Three smooth rollers guide 25 mm wide T5 belts in a measuring machine: two press a fixed belt round its drive pinion, and one is the return of a closed belt. One design should serve all three, 120 a year.

- Each turns on a fixed 8 mm axle with two 608 bearings (22 mm outside, 7 mm wide). A sleeve, 12 mm outside and 13 mm long, separates their inner rings.
- The space between axle collar and retaining clip is 27 mm.
- For the pressing pair, the axle lies 22 mm above the belt's bed. The belt is 2.2 mm thick and must run with its teeth 1 mm above that bed, with 0.1 mm for fit.
- Radial load up to 1550 N; belt speed 0.5 m/s.
- Low inertia; clean, dry room.

The diameter follows from the pressing pair: 22 - 2.2 - 1 - 0.1 = 18.7 mm radius, so 37.4 mm. The return roller can use the same size.

At 27 mm long the body fills the space on the axle and gives the 25 mm belt 1 mm on each side. Both ends are bored 7 mm deep for the bearings. The outer rings turn under a load that stands still, so they get a light press, 0.012 mm under 22 mm. Between the seats an 18.5 mm bore leaves a shoulder for each outer ring and clears the 12 mm sleeve. The shoulders are 13 mm apart, matching the sleeve, so the bearings aren't forced against each other.

The wall outside the bearings is 7.7 mm, ample for 1550 N over two seats. Turned 6061-T6 keeps the inertia low. The outer edges are chamfered by 0.5 mm.

CAD program (CadQuery, mm):

```python
"""Roller."""

import cadquery as cq

BEARINGS = {"6002": (15, 20.4, 32, 9), "608": (8, 12.5, 22, 7)}  # bore, inner ring, outside, width
X_BELT_W = 25
PINION_D = 37.4
RING_PRESS = 0.012


def turned(profile):
    """A profile of (diameter, z), revolved about z."""
    return cq.Workplane("XZ").polyline([(d / 2, z) for d, z in profile]).close().revolve(360, (0, 0), (0, 1))


def roller(d, length):
    seat, width = BEARINGS["608"][2] - RING_PRESS, ROLLER_BEARING_W
    return turned([(seat + 0.8, 0), (d - 1, 0), (d, 0.5), (d, length - 0.5), (d - 1, length), (seat + 0.8, length), (seat, length - 0.4), (seat, length - width),
                   (18.5, length - width), (18.5, width), (seat, width), (seat, 0.4)])


ROLLER_L = X_BELT_W + 2
ROLLER_BEARING_W = BEARINGS["608"][3]

result = roller(PINION_D, ROLLER_L)
```
